Design the door's half of a cabinet hinge, which turns on an upright 5 mm pin between two fork arms 30 mm apart and rests on a 2 mm nylon washer that is exchanged to set the door 1.5 mm up or down. Measured from the pin's axis with the door shut, the door's outer face lies 5.5 mm behind and is flat from 7.5 mm to the side onward; after 120 degrees the door must stop against the fork's web, whose flat lies 2 mm from the axis, on the side away from the shut door, and runs from 5.7 to 15 mm behind it. The heaviest door, 62 kg, pulls its top hinge with 108 N and may rest its full 608 N on one washer; three or four hinges share a door and never line up perfectly, doors hang left and right, and 3300 pieces are used yearly.

An eye, a foot and a door stop in one small piece, 3300 times a year, suit investment casting in steel. The piece is welded to the door, and only its bore is drilled.

- **Height:** 26 mm in the 30 mm fork. Over the 2 mm washer, 2 mm stay free, enough to raise the door by 1.5 mm.
- **Bore:** 5.4 mm on a 5 mm pin. The play takes up what welding leaves out of line between the hinges.
- **Eye:** 10 mm across, so its wall is 2.3 mm. The pull gives 108 / (2 x 2.3 x 26) = 0.9 MPa.
- **Foot:** 6 mm thick, reaching 22 mm from the axis, so 14.5 mm of it lie on the door's flat.
- **Nose:** it reaches 14 mm from the axis and meets the fork's web face to face at 120 degrees, over about 8 mm.
- **Door stop:** a push of 100 N at the open door's free edge, 590 mm from the axis, turns each of four hinges with 100 x 590 / 4 = 14 750 Nmm. A foot of 3 mm would see 14 750 / (26 x 3² / 6) = 380 MPa, and plain cast steel yields below 300 MPa. At 6 mm it is 95 MPa, or 189 MPa if only two noses meet their webs.
- **Stay, asked of the door's designer:** the noses never meet their webs all at once, and one alone would still bend its foot. A door swung open hits harder, and behind the foot it is only 2 mm sheet. So each door needs a stay with a rubber buffer, which stops it at 115 degrees and leaves the noses as a last stop. No door has this stay yet, so the noses are still the only stop. On the 590 mm door a plain rod has room to pull about 100 mm from the axis, and takes 100 x 590 / 100 = 590 N from the same push.

The section is the same over the whole height, so the piece turned upside down fits a door of the other hand.

CAD program (build123d, mm):

```python
"""Hinge knuckle. Welded on the door; its nose meets the fork at the end of the swing."""

from build123d import *

DOOR_FACE = 18
HINGE_OUT = 23.5
KNUCKLE_D = 10
HINGE_H = 60
THRUST_T = 2
KNUCKLE_BORE = 5.4
FORK_WEB = 4
KNUCKLE_NOSE = 14
DOOR_SWING = 120
CUT = Mode.SUBTRACT

r, web, face = KNUCKLE_D / 2, FORK_WEB / 2, HINGE_OUT - DOOR_FACE
with BuildPart() as part:
    with BuildSketch():
        Circle(r)
        Polygon((0, face - 6), (22, face - 6), (22, face), (2, face), (0, r), align=None)  # the foot bears the door stop if at least two noses share it
        with Locations(Rot(0, 0, DOOR_SWING)):
            Polygon((-web, -4.5), (-web, KNUCKLE_NOSE), (-web - 4, KNUCKLE_NOSE), (-web - 5.5, 3), align=None)
        Circle(KNUCKLE_BORE / 2, mode=CUT)
    extrude(amount=HINGE_H / 4 - THRUST_T, both=True)

result = part.part
```
